This part carries a pool cleaner's ballast low and forward, and sets a float collar's direction. It sits on a body tube that leans forward at 49.5° to the floor, from a point 21.5 mm behind the disc's centre and 5 mm above the floor; along that axis the tube measures 77.8 mm across at station 85 and 65.8 mm at 205, where a step in to 63.4 mm stops the sleeve, with a 3 mm key on its rear from 87 to 118, release buttons on both sides up to station 61, and the collar's slanted face crossing at 224, tilted 18.5° down to the rear. A nut above the collar clamps both down on the step. The ballast, two oval plates a side with 4.8 mm holes 34 mm apart, sits in shells with snap covers, centred 142.5 mm ahead of the disc's centre and 37.5 mm up, its long axis rising 34° rearward. Each shell has a 4.4 mm socket 108 mm ahead and 52 mm up, and each cover's legs, 10.9 mm across, hook 2.3 mm past the middle plane. Under the ballast the disc reaches 15 mm up, at its rim 16.5 mm. A wall may knock the front with 50 N sideways; 30,000 a year, under chlorinated water.

One moulding joins a sleeve to a keel, in PP for chlorinated water. Two mould halves part on the keel's middle plane, with a long core for the bore and a short one for the slanted end.

The sleeve is 2.5 mm thick up to the tube's step, with 0.2 mm of clearance on the body, and a slot takes the key, leaving 1.1 mm of wall at its outer corners. Its lower edge is cut back to leave the release buttons free. The slanted end lets the collar sit in one direction only.

The keel is a 4 mm web with two openings. A rib 20 mm wide and at least 3 mm thick follows its front edge against the sideways knock: 3 × 20³/12 = 2,000 mm⁴, where 60 mm of plain web gives 320 mm⁴. Two 4 mm pins a side carry the plates, a peg locates the shells over them, and an 11 mm square hole lets the covers' snap legs catch. Scooped wings stand out from the sleeve's sides.

CAD program (build123d, mm):

```python
"""Saddle. A keyed sleeve on the body, with the side wings and the keel."""

import math
from functools import cache
from build123d import *

LEAN, AXIS_X, AXIS_Z = 49.5, 21.5, 5
UP = Vector(-math.cos(math.radians(LEAN)), 0, math.sin(math.radians(LEAN)))
BACK = Vector(UP.Z, 0, -UP.X)
AXIS = Plane((AXIS_X, 0, AXIS_Z), x_dir=BACK, z_dir=UP)
BODY_AXIS = Axis(AXIS.origin, UP)
WALL, PLAY, DRAFT = 2.5, 0.2, 1.0
SADDLE_R, SADDLE_AT, TAPER = 41.6, 85, 0.05  # the saddle's cone: its radius at a station, and its slope
STEP_AT = 205
SEAM = 239.5
KEY_W, KEY_FROM, KEY_TO = 3, 87, 118  # clocks the saddle
SPLIT_AT, SPLIT_SLOPE = 224, 18.5  # the slanted joint under the float collar
HEM_BACK = [(50, 87), (42, 83), (36, 80.5), (30, 79), (24, 77)]  # u, station
HEM_FRONT = [(24, 77), (19, 71.5), (13, 70), (7, 76), (-2, 93), (-13, 112), (-26, 128), (-38, 137), (-50, 141)]
WING = [(0.5, 206), (4, 185), (9, 160), (14.5, 125), (17, 95), (16, 66)]
SCOOP_RIB = [(0, 206), (-5, 180), (-14, 152), (-27, 124)]
WING_ROWS = [(26, 14, 1.8), (35, 6.5, 1.5), (44, 2.2, 1.2), (54, 0.2, 0.9)]  # y, swell of the back, depth of the underside
WING_R, WING_ROOT, WING_TIP = 52, 70, 205
WEB, KEEL_HALF = 4, 10
KEEL_FRONT = [(-149, 160), (-157, 155.5), (-164, 149), (-168.8, 140), (-173, 120), (-178.5, 86), (-181.5, 50), (-180.5, 29), (-174, 19.5)]  # x, z
TEARDROP = [(-153, 138), (-160.5, 133), (-166.5, 121), (-169.5, 105), (-166, 93.5), (-155, 89), (-143, 95), (-136, 108), (-142, 125)]
KEEL_WINDOW = [(-128, 89), (-145, 79.5), (-161, 68.5), (-165, 62.5), (-161, 59), (-145, 61), (-130, 65.5), (-123, 74), (-125.5, 83)]
KEEL_SHOULDER = [(-158, 166.3), (-163, 165.3), (-167, 161), (-168.7, 153), (-169, 141)]  # a thin hood over the rib where it joins the sleeve
SHELF = [(-181, 52), (-169, 53.5), (-156, 57.3)]
WEB_TAIL = [(-158, 16), (-140, 17), (-120, 24), (-100, 32), (-92, 41), (-89.5, 53), (-80, 67)]
OVAL_AT = (-142.5, 37.5)
OVAL_TILT = 34
POD_PEG = (-108, 52)
PLATE_T = 5.5
PIN_D = 4
PIN_AT = 17
CATCH_HOLE = 11
PIPE_TOP = 440


def point(u, station):
    return tuple(AXIS.from_local_coords((u, 0, station)))


def side_view(points):
    """Points given as (u, station), as (x, z)."""
    return [point(*p)[::2] for p in points]


def cone_r(station):
    """Outside radius of the saddle and the float collar."""
    return SADDLE_R - TAPER * (station - SADDLE_AT)


def slope(degrees):
    return math.tan(math.radians(degrees))


def curve(points, y=0, closed=False):
    return Edge.make_spline([Vector(x, y, z) for x, z in points], periodic=closed)


def beside(points, by, closed=False, count=14):
    """Points on a curve that runs parallel to the one through the given points, on its right."""
    edge = curve(points, closed=closed)
    steps = [k / (count - (not closed)) for k in range(count)]
    return [((edge @ t).X + by * (edge % t).Z, (edge @ t).Z - by * (edge % t).X) for t in steps]


def outline(points, y):
    return Face(Wire([curve(points, y, closed=True)]))


def bounded(y, *runs):
    """A face at y inside runs of (x, z): each run is a spline, and straight lines link the runs."""
    edges = []
    for run, after in zip(runs, runs[1:] + runs[:1]):
        if len(run) > 2:
            edges.append(curve(run, y))
        elif len(run) == 2:
            edges.append(Edge.make_line(*((x, y, z) for x, z in run)))
        if math.dist(run[-1], after[0]) > 1e-6:
            edges.append(Edge.make_line((run[-1][0], y, run[-1][1]), (after[0][0], y, after[0][1])))
    return Face(Wire(edges))


def strip(path, y, thickness):
    """The section of a rib that follows a path."""
    count = max(14, 4 * len(path))
    return bounded(y, beside(path, thickness / 2, count=count), beside(path, -thickness / 2, count=count)[::-1])


def polygon(points, y=0):
    return bounded(y, *([p] for p in points))


def rib(path, half_width, root, tip):
    """Sections of a rib that stands to both sides of the middle plane."""
    return [strip(path, -half_width, tip), strip(path, 0, root), strip(path, half_width, tip)]


def on_axis(profile):
    """A section of (radius, station), to be revolved about the body axis."""
    return polygon(side_view(profile))


def body_r(station):
    """Outside radius of the body under the saddle."""
    return cone_r(station) - WALL - PLAY


SEAT_LOW_R = body_r(STEP_AT) - 1.2
SEAT_TOP_R = body_r(SEAM)
OVAL = Plane((OVAL_AT[0], 0, OVAL_AT[1]), x_dir=(1, 0, slope(OVAL_TILT)), z_dir=(0, -1, 0))


@cache
def sleeve_bore():
    """The room for the body inside the saddle and the float collar, with the saddle's slot for its key."""
    with BuildPart() as bore:
        revolve(on_axis([(0, 20), (body_r(20) + PLAY, 20), (body_r(STEP_AT) + PLAY, STEP_AT), (SEAT_LOW_R + PLAY, STEP_AT + 0.1),
                         (SEAT_TOP_R + PLAY, SEAM + 1), (0, SEAM + 1)]), BODY_AXIS)
        for station, out, half in ((20, body_r(KEY_FROM) + 8.5, KEY_W / 2 + PLAY + 1), (KEY_TO + 1, body_r(KEY_TO) + 1.4, KEY_W / 2 + PLAY)):
            with BuildSketch(AXIS.offset(station)):
                Rectangle(out, 2 * half, align=(Align.MIN, Align.CENTER))
        loft()
    return bore.part


def wing_section(y, above, below):
    """A wing at y: its back swells towards its lower end."""
    back = [(u + 1 + above * (WING[0][1] - s) / (WING_TIP - WING_ROOT), s) for u, s in WING]
    return bounded(y, side_view(back), side_view([(u - below, s) for u, s in WING[::-1]]))


def below_hem(y, lift):
    """All that lies below the saddle's lower edge, at y."""
    back = [(u, s + lift) for u, s in HEM_BACK]
    front = [(u + 0.8 * lift * (u < 10), s + lift) for u, s in HEM_FRONT]
    return bounded(y, side_view(back), side_view(front), side_view([(-50, 10)]), side_view([(50, 10)]))


def over_saddle():
    """The room that the float collar and the nut take above the slanted joint."""
    reach = cone_r(SPLIT_AT) + 1.4
    rise = reach * slope(SPLIT_SLOPE)
    with BuildPart() as room:
        extrude(on_axis([(-reach, SPLIT_AT + rise), (reach, SPLIT_AT - rise), (reach + 2, PIPE_TOP), (-reach - 6, PIPE_TOP)]), reach + 1, both=True)
    return room.part


@cache
def saddle_outside():
    with BuildPart() as ribs:  # the side wings, and the ribs round the scoops under them
        loft(rib(beside(side_view([(WING[-1][0], 69.5)] + HEM_FRONT[2:]), 0.6), WING_R + 1, 5.2, 4.2), ruled=True)
        for way in (-1, 1):
            loft([wing_section(way * y, above, below) for y, above, below in WING_ROWS])
            loft([strip(side_view(SCOOP_RIB), way * 20, 3.2), strip(side_view(SCOOP_RIB), way * (WING_R + 3), 1.9)])
        tips = [(WING_R - 7, WING_ROOT - 3), (WING_R - 1.5, WING_ROOT + 3), (WING_R - 0.5, WING_ROOT + 12), (WING_R - 3, WING_ROOT + 35), (42.8, 145),
                (cone_r(WING_TIP) - 0.3, WING_TIP)]
        revolve(bounded(0, side_view(tips), side_view([(0, WING_TIP)]), side_view([(0, WING_ROOT - 3)])), BODY_AXIS, mode=Mode.INTERSECT)
    with BuildPart() as keel:
        web = bounded(0, KEEL_FRONT, WEB_TAIL, side_view([(-30, 115)]))
        extrude(web, WEB / 2, both=True)
        extrude([outline(TEARDROP, 0), outline(KEEL_WINDOW, 0)], WEB, both=True, mode=Mode.SUBTRACT)
        loft(rib(KEEL_FRONT, KEEL_HALF, 3.5, 3), ruled=True)
        loft(rib(KEEL_SHOULDER, KEEL_HALF - 0.3, 1.9, 1.6), ruled=True)
        loft(rib(SHELF, KEEL_HALF - 0.5, 2.4, 1.8), ruled=True)
        with BuildSketch(OVAL):
            Rectangle(CATCH_HOLE, CATCH_HOLE, rotation=45)
        extrude(amount=WEB, both=True, mode=Mode.SUBTRACT)
        with BuildSketch(OVAL):  # pins for the ballast plates
            with Locations((-PIN_AT, 0), (PIN_AT, 0)):
                Circle(PIN_D / 2)
        extrude(amount=WEB / 2 + 1.7 * PLATE_T, both=True, taper=DRAFT)
        with BuildSketch(Plane.XZ):  # peg for the pod's halves
            with Locations(POD_PEG):
                Circle(PIN_D / 2)
        extrude(amount=WEB / 2 + 4, both=True, taper=DRAFT)
    with BuildPart() as saddle:
        revolve(on_axis([(0, 55), (cone_r(55), 55), (cone_r(SEAM), SEAM), (0, SEAM)]), BODY_AXIS)
        add(ribs.part)
        ridge = lambda y, sink: polygon(side_view([(30, 75), (cone_r(75) + 2.4 - sink, 75), (cone_r(135) - 0.2 - sink, 135), (30, 135)]), y)
        loft([ridge(-9, 3.6), ridge(0, 0), ridge(9, 3.6)], ruled=True)  # the ridge over the key
        loft([below_hem(-60, 0.8), below_hem(0, 0), below_hem(60, 0.8)], ruled=True, mode=Mode.SUBTRACT)
        add(keel.part)
        add(over_saddle(), mode=Mode.SUBTRACT)
    return saddle.part


with BuildPart() as saddle:
    add(saddle_outside())
    add(sleeve_bore(), mode=Mode.SUBTRACT)

result = saddle.part
```
